- Closes the mouth of a small centrifuge column, opened about ten times by a gloved thumb, and must never come loose from it.
- Datum: the column's flat mouth face, 12.6 mm across, where the cap comes to rest.
- Mouth: 8.8 mm bore (+0.04/-0.05), straight from 0.5 to 2.2 mm down, with a lead-in opening to 9.2 mm at the face. Below 2.2 mm it narrows, to 8.76 mm at 2.4 mm down.
- Attachment: a stub on the column, 3 mm wide, ending 10.4 mm from the axis and lying 0.6 to 1.0 mm below the face. The strap behind it is 5 mm wide, its top 0.6 mm below the face.
- Opening 5 to 15 N, closing 25 N at most; liquid-tight.
- Spun shut at 14,000 g.
- Room: 6 mm above the face, 11 mm from the axis on the thumb side.
- Salt buffers, ethanol, 4 to 40 °C. Cheap; 2,000,000 a year.

Staying attached through repeated opening calls for a living hinge, so the cap is clear medical PP, injection moulded in one shot with the column and folded afterwards. The web carries on the stub's 0.4 x 3 mm section and folds round a 0.6 mm outside radius.

A hollow plug seals by one 0.3 mm high band of 8.90 mm, 0.10 mm tight. Its nose narrows to 8.50 mm to find the mouth. The band stands 0.1 mm proud of the plug's waist, and the wall thins from root to tip, so it strips from the steel without being crushed. A tab reaches 9 mm from the axis for the thumb.

The fit sets the forces: I expect about 11 N to open and 21 N to close at 0.12 mm, and the rest in proportion. A band of 8.92 mm, with plug and mouth each free to reach its own limits, would be 0.04 to 0.22 mm tight, and would take from 4 to 20 N to open and up to 39 N to close. So the band is 8.90 mm, and the plug and mouth of each cavity, which shrink together, are held 0.06 to 0.14 mm tight. That gives 5.5 to 13 N to open and at most 25 N to close. There is one weak spot. Spun open, the 0.2 g cap pulls about 28 N, or 23 MPa in the web, and may tear off, so the instructions for use must say to shut it before every spin.

The part in FreeCAD (millimetres):

```python
"""Cap, folded shut.

The column's mouth face is at z = 43.6 (MOUTH_Z); z = 0 is the bottom of the tube in which the column hangs.
"""

import math
import FreeCAD as App
import Part
from FreeCAD import Vector

TUBE_L = 39.4
LEAD_IN = 0.5
COLLAR_H = 2.6
FLANGE_D = 12.6
FLANGE_H = 1.6
MOUTH_D = 8.8
LID_T, LID_R, LID_FLAT, SLOPE_R = 1.2, 0.5, 10.0, 10.0
TAB_REACH, TAB_R, TAB_T, TAB_DROP, TAB_GAP = 9.0, 3.0, 1.1, 0.3, 0.2
STRAP_REACH, STRAP_W, STRAP_T = 10.2, 5.0, 0.6
STRAP_END_R = 0.9
STRAP_BLEND_R = 3.0
STRAP_DROP = 0.3
PAD_L = 2.7  # the thick ends of both straps; a window stays between them and the flange
WEB_T, WEB_W, WEB_ROOT_R, FOLD_R = 0.4, 3.0, 0.2, 0.6
PLUG_L, PLUG_ROOT, PLUG_TIP, PLUG_RELIEF = 2.4, 0.7, 0.3, 0.1
PLUG_TIGHT, BAND_H, NOSE_H, NOSE_W = 0.1, 0.3, 0.6, 0.2  # sealing band, held 0.06 to 0.14 tight in each cavity, and its lead-in
FLANGE_Z = TUBE_L + COLLAR_H
MOUTH_Z, STRAP_Z = FLANGE_Z + FLANGE_H, FLANGE_Z + STRAP_T
FOLD_X, FOLD_Z = -STRAP_REACH - WEB_ROOT_R, STRAP_Z + FOLD_R
PAD_X, PAD_GAP = PAD_L - STRAP_REACH, 2 * (FOLD_R - WEB_T)
WEB_L = math.pi * (FOLD_R - WEB_T / 2)  # laid flat, between its roots


def line(p, q):
    return Part.LineSegment(p, q).toShape()


def arc(p, mid, q):
    return Part.Arc(p, mid, q).toShape()


def rounded(before, corner, after, radius):
    """Start, middle and end of the arc that rounds a corner between two straight lines."""
    u, v = (before - corner).normalize(), (after - corner).normalize()
    half = u.getAngle(v) / 2
    reach = radius / math.tan(half)
    mid = corner + (u + v).normalize() * (radius / math.sin(half) - radius)
    return corner + u * reach, mid, corner + v * reach


def strap_plan(start):
    """The lid's circle with the strap blended into it; the column's flange, which bears the mouth face, has the same.

    The outline is open toward +x, from start on the circle to its mirror image.
    """
    r, w = FLANGE_D / 2, STRAP_W / 2
    reach = r + STRAP_BLEND_R
    center = Vector(-math.sqrt(reach**2 - (w + STRAP_BLEND_R)**2), w + STRAP_BLEND_R, 0)
    on_circle, on_strap = center * (r / reach), Vector(center.x, w, 0)
    blend_mid = center + (on_circle + on_strap - center * 2).normalize() * STRAP_BLEND_R
    corner = Vector(-STRAP_REACH, w, 0)
    end = rounded(on_strap, corner, Vector(-STRAP_REACH, 0, 0), STRAP_END_R)
    half = [
        arc(start, Vector(0, r, 0), on_circle),
        arc(on_circle, blend_mid, on_strap),
        line(on_strap, end[0]),
        arc(*end),
    ]
    other = [e.mirror(Vector(0, 0, 0), Vector(0, 1, 0)) for e in reversed(half)]
    return half + [line(end[2], Vector(end[2].x, -end[2].y, 0))] + other


def web_root():
    """Side view of the radius by which the hinge web runs into the lower strap; the upper one is its mirror image."""
    x, z = FOLD_X + WEB_ROOT_R, STRAP_Z - WEB_ROOT_R
    d = WEB_ROOT_R * math.sqrt(0.5)
    start, end = Vector(FOLD_X, 0, STRAP_Z), Vector(x, 0, z)
    return Part.Face(Part.Wire([
        arc(start, Vector(FOLD_X + d, 0, z + d), end),
        line(end, Vector(x, 0, STRAP_Z + WEB_T)),
        line(Vector(x, 0, STRAP_Z + WEB_T), Vector(FOLD_X, 0, STRAP_Z + WEB_T)),
        line(Vector(FOLD_X, 0, STRAP_Z + WEB_T), start),
    ]))


def extrude_both(face, amount):
    """Extrude a face on the XZ plane by this amount each way."""
    return face.translated(Vector(0, -amount, 0)).extrude(Vector(0, 2 * amount, 0))


folded = True

lid, tab_x, top = FLANGE_D / 2, TAB_REACH - TAB_R, MOUTH_Z + LID_T
flank_angle = math.acos((lid - TAB_R) / tab_x)
flank = Vector(math.cos(flank_angle), math.sin(flank_angle), 0)
band = (MOUTH_D + PLUG_TIGHT) / 2
waist, end_z, pad_z = band - PLUG_RELIEF, MOUTH_Z - PLUG_L, FOLD_Z + PAD_GAP / 2

# lid with its thumb tab, and the upper strap with its pad
a, b = flank * lid, flank * TAB_R + Vector(tab_x, 0, 0)
a2, b2 = Vector(a.x, -a.y, 0), Vector(b.x, -b.y, 0)
outline = strap_plan(a) + [line(a2, b2), arc(b2, Vector(TAB_REACH, 0, 0), b), line(b, a)]
plan = Part.Face(Part.Wire(outline))
cap = plan.translated(Vector(0, 0, top)).extrude(Vector(0, 0, -2 * LID_T))

past = TAB_REACH + TAB_GAP
right, left = Vector(LID_FLAT / 2, 0, top), Vector(-LID_FLAT / 2, 0, top)
tab_end = Vector(past, 0, MOUTH_Z - TAB_DROP + TAB_T)
strap_end = Vector(-STRAP_REACH, 0, top - STRAP_DROP)
crown_right = rounded(tab_end, right, left, SLOPE_R)
crown_left = rounded(right, left, strap_end, SLOPE_R)
points = [
    crown_left[2],
    strap_end,
    Vector(-STRAP_REACH, 0, pad_z),
    Vector(PAD_X, 0, pad_z),
    Vector(PAD_X, 0, MOUTH_Z),
    Vector(lid + TAB_GAP, 0, MOUTH_Z),
    Vector(past, 0, MOUTH_Z - TAB_DROP),
    tab_end,
    crown_right[0],
]
side = [line(p, q) for p, q in zip(points, points[1:])]
side += [arc(*crown_right), line(crown_right[2], crown_left[0]), arc(*crown_left)]
cap = cap.common(extrude_both(Part.Face(Part.Wire(side)), FLANGE_D))

# the lid's top edge, which is smooth all the way round
above = Part.Vertex(0, FLANGE_D, top + LID_T)
rim = min(cap.Edges, key=lambda e: e.distToShape(above)[0])
cap = cap.makeFillet(LID_R, [rim])

# hollow plug: its band seals in the mouth before the lid lands on the flange;
# the wall thins toward the tip by more than the band stands out, so that the band strips without being squeezed
profile = [
    (waist - PLUG_ROOT, MOUTH_Z),
    (band - NOSE_W - PLUG_TIP, end_z),
    (band - NOSE_W, end_z),
    (band, end_z + NOSE_H),
    (band, end_z + NOSE_H + BAND_H),
    (waist, MOUTH_Z - LEAD_IN),
    (band, MOUTH_Z),
]
profile = [Vector(x, 0, z) for x, z in profile]
plug = Part.Face(Part.makePolygon(profile + profile[:1])).revolve(Vector(0, 0, 0), Vector(0, 0, 1), 360)

# hinge web: moulded flat, folded when the lid is shut
if folded:
    inner_r = FOLD_R - WEB_T
    outer_low, outer_high = Vector(FOLD_X, 0, FOLD_Z - FOLD_R), Vector(FOLD_X, 0, FOLD_Z + FOLD_R)
    inner_low, inner_high = Vector(FOLD_X, 0, FOLD_Z - inner_r), Vector(FOLD_X, 0, FOLD_Z + inner_r)
    fold = Part.Face(Part.Wire([
        arc(outer_low, Vector(FOLD_X - FOLD_R, 0, FOLD_Z), outer_high),
        line(outer_high, inner_high),
        arc(inner_high, Vector(FOLD_X - inner_r, 0, FOLD_Z), inner_low),
        line(inner_low, outer_low),
    ]))
    web = extrude_both(fold, WEB_W / 2)
else:
    web = Part.makeBox(WEB_L, WEB_W, WEB_T, Vector(FOLD_X - WEB_L, -WEB_W / 2, FOLD_Z + FOLD_R - WEB_T))
root = extrude_both(web_root(), WEB_W / 2).mirror(Vector(0, 0, FOLD_Z), Vector(0, 0, 1))

result = cap.multiFuse([plug, web, root]).removeSplitter()
Part.show(result)
```
